This is the wet end of an underwater thruster: it carries the propeller shaft's bearings and keeps 50 m of water out. Measure z from its outer tip, inward.

- Shaft: 6 mm, turning at 3,300 rpm.
- Two lip seals, 6 x 16 x 5, at the tip.
- Two 626 bearings (19 mm outside) at z = 15 to 21 and 27 to 33, with a loose spacer between. A sleeve of 18.9 mm follows them from z = 33.
- A wave washer, 18.6 by 15.3 mm, works at 1 mm height against the first bearing's outer ring. A shaft clip, 11.1 mm across, turns just outside that bearing.
- The duct's spider: 8 mm thick, M22 x 1 bore, from z = 2 to 10.
- The motor's collar: mouth at z = 30, 52 mm outside, bore 40 mm for 7.5 mm, then M38 x 1, 17 mm deep in all.

The propeller's thrust reaches 21 N either way; at 50 m the water adds 0.5 · 28 = 14 N inward on the shaft, which makes 35 N. The shaft must line up with the motor within 0.2 mm. 80 a year.

Sealing and alignment both hang on this piece running true, so it is turned from aluminium with the bearing seat and the plug cut in one chucking. It is anodised against the water, and only the bearing seat, which lies dry, is masked. The seal seat and the plug are wet as far as their seals, so they are anodised too, and turned to reach their size with the coat on.

The tip is a 22 mm threaded neck, 10 mm long, ending in a shoulder that stops the spider. Inside it the two seals share a 16 mm seat, 10 mm deep. Water pushes them inward with 0.5 · 173 = 86 N, and a 2.5 mm web behind them takes it.

Next comes a 15 mm room in which the clip turns freely, then the 19 mm bearing seat from z = 14. Its step holds the wave washer. The seat runs on to z = 37, so it also guides the sleeve.

Outside, the body widens from 26 to 48 mm to lead the flow past the collar. The plug is 39.95 mm, only 0.05 mm under its socket, to keep the shaft in line. It has a groove for a 2 mm O-ring and then the M38 x 1 thread.

The model, in build123d:

```python
"""Cone."""

from dataclasses import dataclass
from build123d import *

SLIP, PILOT_SLIP = 0.1, 0.05  # how far a spigot is under its bore; the second is for the plug, which lines the shaft up with the motor
CORD_ROOM = 1.6
GROOVE_W = 2.65
GROOVE_AT = 2  # from a shoulder to its O-ring groove
PLUG_LAND = 7
PLUG_L = 14
NECK_D, SPIDER_AT, SPIDER_T = 22, 2, 8
NECK_L = SPIDER_AT + SPIDER_T
CONE_L, CONE_D, CONE_BORE = 30, 48, 40
SEAL_D, SEAL_W = 16, 5  # two in a row, with grease between their lips
SEAL_DEPTH = 2 * SEAL_W
BEARING_D, BEARING_W, BEARING_AT, SPACER_L = 19, 6, 15, 6  # 626
BEARING_STATIONS = (BEARING_AT, BEARING_AT + BEARING_W + SPACER_L)
BEARING_END = BEARING_STATIONS[1] + BEARING_W
WAVE_H = 1
CLIP_ROOM_D, CLIP_ROOM_AT = 15, BEARING_AT - 2.5


def thread(male, d, pitch, start, end):
    """A thread between two points, or between two heights on the z axis."""
    start, end = ([0, 0, p] if isinstance(p, (int, float)) else list(p) for p in (start, end))
    return {"male": male, "d": d, "pitch": pitch, "from": start, "to": end}


@dataclass
class Turned:
    """A round piece: outside and inside as (diameter, z) with z rising, a third number being the radius of an arc to that point; grooves and inner recesses as (root diameter, z, width)."""

    outside: list
    inside: list = ()
    grooves: list = ()
    recesses: list = ()
    threads: list = ()

    def section(self):
        low, high = self.outside[0][1], self.outside[-1][1]
        points = [*self.outside, *reversed(self.inside or [(0, low), (0, high)]), self.outside[0]]
        with BuildSketch(Plane.XZ) as half:
            with BuildLine():
                for (d0, z0, *_), (d1, z1, *radius) in zip(points, points[1:]):
                    if radius:
                        RadiusArc((d0 / 2, z0), (d1 / 2, z1), -radius[0])
                    elif (d0, z0) != (d1, z1):
                        Line((d0 / 2, z0), (d1 / 2, z1))
            make_face()
            for cuts, side in ((self.grooves, Align.MIN), (self.recesses, Align.MAX)):
                for d, z, width in cuts:
                    with Locations((d / 2, z)):
                        Rectangle(2, width, align=(side, Align.MIN), mode=Mode.SUBTRACT)
        return half.sketch


def lower_end(d, z, size=0.5):
    """The chamfered end with which an outside starts; with a negative size, the mouth of a bore."""
    return [(d - 2 * size, z), (d, z + abs(size))]


def upper_end(d, z, size=0.5):
    return [(d, z - abs(size)), (d - 2 * size, z)]


def o_ring_groove(bore, z, room=CORD_ROOM):
    return bore - 2 * room, z, GROOVE_W


def plug(bore, z, slip=SLIP, room=CORD_ROOM):
    """Male half of the joint with the collar, from its shoulder at z: outline, grooves and thread."""
    outline = [(bore - slip, z), *upper_end(bore - slip, z + PLUG_LAND, 0.4), (bore - 2, z + PLUG_LAND), *upper_end(bore - 2, z + PLUG_L, 0.7)]
    return outline, [o_ring_groove(bore, z + GROOVE_AT, room), (bore - 3.5, z + PLUG_LAND, 1.5)], [thread(True, bore - 2, 1, z + PLUG_LAND + 1.5, z + PLUG_L)]


cone_plug = plug(CONE_BORE, CONE_L, PILOT_SLIP)
CONE = Turned(
    outside=[*lower_end(NECK_D, 0, 0.7), (NECK_D, NECK_L), (26, NECK_L), (CONE_D, CONE_L - 1.5), (CONE_D, CONE_L), *cone_plug[0]],
    inside=[(SEAL_D + 0.6, 0), (SEAL_D, 0.8), (SEAL_D, SEAL_DEPTH), (7, SEAL_DEPTH), (7, CLIP_ROOM_AT), (CLIP_ROOM_D, CLIP_ROOM_AT), (CLIP_ROOM_D, BEARING_AT - WAVE_H),
            (BEARING_D, BEARING_AT - WAVE_H), (BEARING_D, BEARING_END + 4), (BEARING_D + 1, BEARING_END + 5), (30, BEARING_END + 5), (30, CONE_L + PLUG_L)],
    grooves=[(NECK_D - 1.5, NECK_L - 1.5, 1.5), *cone_plug[1]],
    threads=[thread(True, NECK_D, 1, 0, NECK_L - 1.5), *cone_plug[2]])
outline = CONE

with BuildPart() as piece:
    revolve(outline.section(), Axis.Z)

result = piece.part
```
